Four of these hold a control panel off the furnace's front frame; that makes 800 a year. The panel is 0.76 stainless sheet, and its inner face stands 26.24 in front of the frame's face. The frame is 0.91 thick with a 4.5 hole on each post's axis, and an M4 x 8 screw enters from behind it. The panel's front must show neither screw nor hole.

The nearest neighbour is a circuit board, whose edge passes 10 from the upper posts' axes. A user pressing hard on the keypad puts up to 50 N on the panel, and the worst case is all of it on one post.

Since nothing may show in front, the post is welded to the panel's back and threaded only at the frame's end. Stainless 304 suits the weld.

I take 3/8 inch rod as it comes, 9.525 across, and turn only the ends. Its radius of 4.8 leaves 5.2 to the circuit board. The length is the full gap, 26.24. The M4 thread is 12 deep in a hole drilled to 14; the screw reaches in 8 - 0.91 = 7.1, so it never bottoms. About 11.6 of solid rod remains at the welded end.

Strength isn't in question: 50 N on the ring round the thread, 58.7 mm², is 0.9 MPa. The broad end face matters more, as it sets the panel square.

The part in build123d (millimetres):

```python
"""Panel post."""

from collections import namedtuple
from math import radians, tan
from build123d import *

T_SKIN = 0.76
Thread = namedtuple("Thread", "d pitch core root")
M4 = Thread(4, 0.7, 3.3, 2.9)
ROD_D, ROD_TAP_L = 9.525, 12  # 3/8 inch rod, and the M4 thread in its end
DEPTH = 365
FRONT_Y = 392
PANEL_POST_L = FRONT_Y - T_SKIN - DEPTH
CUT = Mode.SUBTRACT
BASE = (Align.CENTER, Align.CENTER, Align.MIN)


def boss(d, length, *places, mode=Mode.ADD):
    with Locations(*(places or [(0, 0, 0)])):
        Cylinder(d / 2, length, align=BASE, mode=mode)


def drill(d, depth, *places):
    boss(d, depth, *places, mode=CUT)


def blind(d, depth, *places):
    """A hole that ends in the point of a 140 degree drill."""
    drill(d, depth, *places)
    with Locations(*(places or [(0, 0, 0)])), Locations((0, 0, depth)):
        Cone(d / 2, 0, d / 2 * tan(radians(20)), align=BASE, mode=CUT)


with BuildPart() as post:
    boss(ROD_D, PANEL_POST_L)
    drill(M4.d, ROD_TAP_L)
    blind(M4.core, ROD_TAP_L + 2)

result = post.part
```
